Inside a robot's elbow, a connector block and a bundle of four thin leads must be held across the open rear of the housing. Measure from the forearm's roll axis, X along the opening's short side and Y toward the upper arm, in the housing's rear face.

- The housing has M4 threads at X = ±47, Y = 23.
- The connector's body is 78 × 19 mm, centred at (0, 23). It reaches 14 mm behind its flange, into the housing, where two cables plug into its back. Its 104 × 23 mm flange stays outside and shares the M4 screws.
- The leads pass on the roll axis in a rubber grommet for an 18 mm hole. The forearm twists them by 190° each way, so they must be held there.
- A rear cover leaves room to X = ±54.
- Forces are those of hands pushing plugs in.
- Dry, indoors; 100 a year.

Both items belong in one plane, so a single flat plate can carry them: 2 mm S235, laser-cut and zinc plated. The main bar is 106 × 27 mm, centred at Y = 23, and stays 1 mm inside the cover's room at each end.

A 79 × 20 mm window lets the connector's body through with 0.5 mm all round. Only 3.5 mm of plate is left above and below it. That is enough because the connector's flange lies on the bar and is clamped by the same two M4 screws, so it stiffens the plate where the window weakens it.

A rounded tongue, 28 mm wide, reaches down to the roll axis and holds the grommet in an 18 mm hole with 5 mm of metal round it. The leads are gripped exactly on the axis, so the forearm's turn twists them and does not drag them sideways. Between hole and window 4 mm remains.

The part in CadQuery (millimetres):

```python
"""Junction plate. Origin on the forearm's roll axis, in the housing's rear face."""

import cadquery as cq

ELBOW_OFFSET = 115
CLEAR = {3: 3.4, 4: 4.5, 5: 5.5, 6: 6.6, 8: 9, 12: 14}

JUNCTION_AT = (ELBOW_OFFSET, 23)
JUNCTION = (78, 19, 14)
JUNCTION_SCREWS = [(-47, 0), (47, 0)]
JUNCTION_PLATE = (106, 27, 2)
GROMMET_SEAT = 18

z, (length, width, thick) = JUNCTION_AT[1], JUNCTION_PLATE

outline = (
    cq.Workplane("XY", origin=(0, z, 0))
    .box(length, width, thick, centered=(True, True, False))
    .edges("|Z")
    .fillet(4)
)
tongue = (
    cq.Workplane("XY", origin=(0, z / 4, 0))
    .slot2D(z / 2 + GROMMET_SEAT + 10, GROMMET_SEAT + 10, 90)
    .extrude(thick)
)
window = (
    cq.Workplane("XY", origin=(0, z, 0))
    .box(JUNCTION[0] + 1, JUNCTION[1] + 1, thick, centered=(True, True, False))
    .edges("|Z")
    .fillet(2)
)

result = (
    outline.union(tongue)
    .cut(window)
    .faces(">Z")
    .workplane(origin=(0, 0, 0))
    .pushPoints([(0, 0)])
    .hole(GROMMET_SEAT)
    .pushPoints([(x, y + z) for x, y in JUNCTION_SCREWS])
    .hole(CLEAR[4])
)
```
